A welding robot draws 1.0 mm filler wire from a spool inside a closed ABS drum. This part carries the wire guide outside the drum and closes the opening round the wire.

Datums are the spool's axis and the drum's seam, which is also the spool's mid-plane. The drum is 348 mm across near the seam, with a rim bead of 355 mm, and tapers to 340 mm at 82 mm from the seam. One half is fixed; the other is a lid that lifts off along the axis. Each half has a notch 57.2 mm wide and 33.6 mm deep from the seam.

Wire leaves the spool at radii of 100 to 143 mm, over a width of 95 mm. The guide is a bush, 10 mm in diameter, held over 24 mm, with a 14 mm shoulder that bears on the outer end of its seat. It lies in the seam plane on a line 122 mm from the axis, with its mouth 230 mm along from the tangent point. That line crosses the drum's wall at 45°, in the middle of the notch. A snagged wire can push the guide back along it with 270 N. We need 300 a year.

The wire sweeps about 28 mm to each side of the seam where it reaches the opening. A collar of 56 × 66 mm with 3 mm walls leaves 30 mm to each side of the seam and has 0.6 mm play in the notches. From there a funnel narrows to a 20 mm square nose, bored 10.2 mm for the guide.

A saddle of 88 × 47 mm, about 3 mm thick, follows the fixed half's wall and bead with a 0.2 mm glue gap. Nothing is fixed to the lid, whose notch slides over the collar. A 270 N push puts about 190 N of shear on some 2,300 mm² of joint, or 0.08 MPa on average. The joint lies to one side of the push, so its hold against tilting is to be tested.

The funnel leans to one side, so a mould would need a slanting core, which 300 a year won't repay. I print it solid, standing on its mouth. ABS matches the drum, so solvent cement joins the two.

CAD program (FreeCAD, mm):

```python
"""Wire horn. Holds the wire guide well off the spool. Its saddle is cemented to the fixed shell, and the lid's notch slides over its collar."""

import FreeCAD as App
import Part
from FreeCAD import Vector

X, Z = Vector(1, 0, 0), Vector(0, 0, 1)

SHELL_R = 174
SHELL_H = 82
SHELL_SEAM, SHELL_THINNING, GLUE_GAP = 0.4, 0.95, 0.2  # the drum is formed from sheet, which thins most on the side wall
OUTLET_SLANT, OUTLET_R, OUTLET_RUN = 45, 122, 230  # the wire guide lies in the spool's middle, far out on the tangent of a half-used spool: the wire arrives within 14 degrees
WIRE_OUTLET = App.Placement(Vector(), App.Rotation(Z, OUTLET_SLANT)) * App.Placement(Vector(OUTLET_R, -OUTLET_RUN, 0), App.Rotation(X, 90))
HORN_MOUTH = (56, 66)
HORN_COLLAR = (166, 181)
HORN_WALL = 3
HORN_NOSE = 20
HORN_FLANGE = (88, 48, 3.5)
WIRE_INLET_D, WIRE_INLET_LENGTH = 10, 24


def centred(w, h, place):
    """A rectangular wire about the place's origin."""
    corners = [(-w / 2, -h / 2), (w / 2, -h / 2), (w / 2, h / 2), (-w / 2, h / 2)]
    points = [place.multVec(Vector(x, y, 0)) for x, y in corners]
    return Part.makePolygon(points + points[:1])


def spun(profile):
    """Revolves a profile of (radius, height) about z, with the seam on the side away from the horn."""
    points = [Vector(-r, 0, z) for r, z in profile]
    return Part.Face(Part.makePolygon(points + points[:1])).revolve(Vector(), Z, 360)


ON_YZ = App.Rotation(Vector(1, 1, 1), 120)


def shell_profile(less):
    """The drum's skin, or with less its inside: a rim bead and a drafted wall. The rounded, dished end lies above the saddle."""
    r, h = SHELL_R - SHELL_THINNING * less, SHELL_H - less
    return [(0, SHELL_SEAM / 2), (r + 3.5, SHELL_SEAM / 2), (r + 3, 5 - less / 2), (r, 9 - less / 2), (r - 4, h), (0, h)]


GLUE_SEAT = [(r, z * (z > SHELL_SEAM)) for r, z in shell_profile(-GLUE_GAP)]


def horn_funnel(less):
    """The horn's outside, or with less its inside: a collar through the drum's wall that narrows to the wire guide."""
    w, h = [side - 2 * less for side in HORN_MOUTH]
    nose = HORN_NOSE - 2 * less
    start, end = HORN_COLLAR[0] - less, HORN_COLLAR[1]
    collar = Part.makeBox(end - start, w, h, Vector(start, -w / 2, -h / 2))
    mouth = centred(w, h, App.Placement(Vector(end, 0, 0), ON_YZ))
    funnel = Part.makeLoft([mouth, centred(nose, nose, WIRE_OUTLET)], True, True)
    return collar.fuse(funnel).removeSplitter()


length, high, t = HORN_FLANGE
part = spun(shell_profile(-t))
part = part.common(Part.makeBox(40, length, high - 1, Vector(SHELL_R - 20, -length / 2, 1)))
part = part.cut(spun(GLUE_SEAT))
part = part.fuse(horn_funnel(0))
nose = Part.makeBox(HORN_NOSE, HORN_NOSE, WIRE_INLET_LENGTH, Vector(-HORN_NOSE / 2, -HORN_NOSE / 2, 0))
part = part.fuse(nose.transformed(WIRE_OUTLET.toMatrix()))
part = part.cut(horn_funnel(HORN_WALL))
inlet = Part.makeCylinder((WIRE_INLET_D + 0.2) / 2, WIRE_INLET_LENGTH)
part = part.cut(inlet.transformed(WIRE_OUTLET.toMatrix()))

result = part.removeSplitter()
Part.show(result)
```
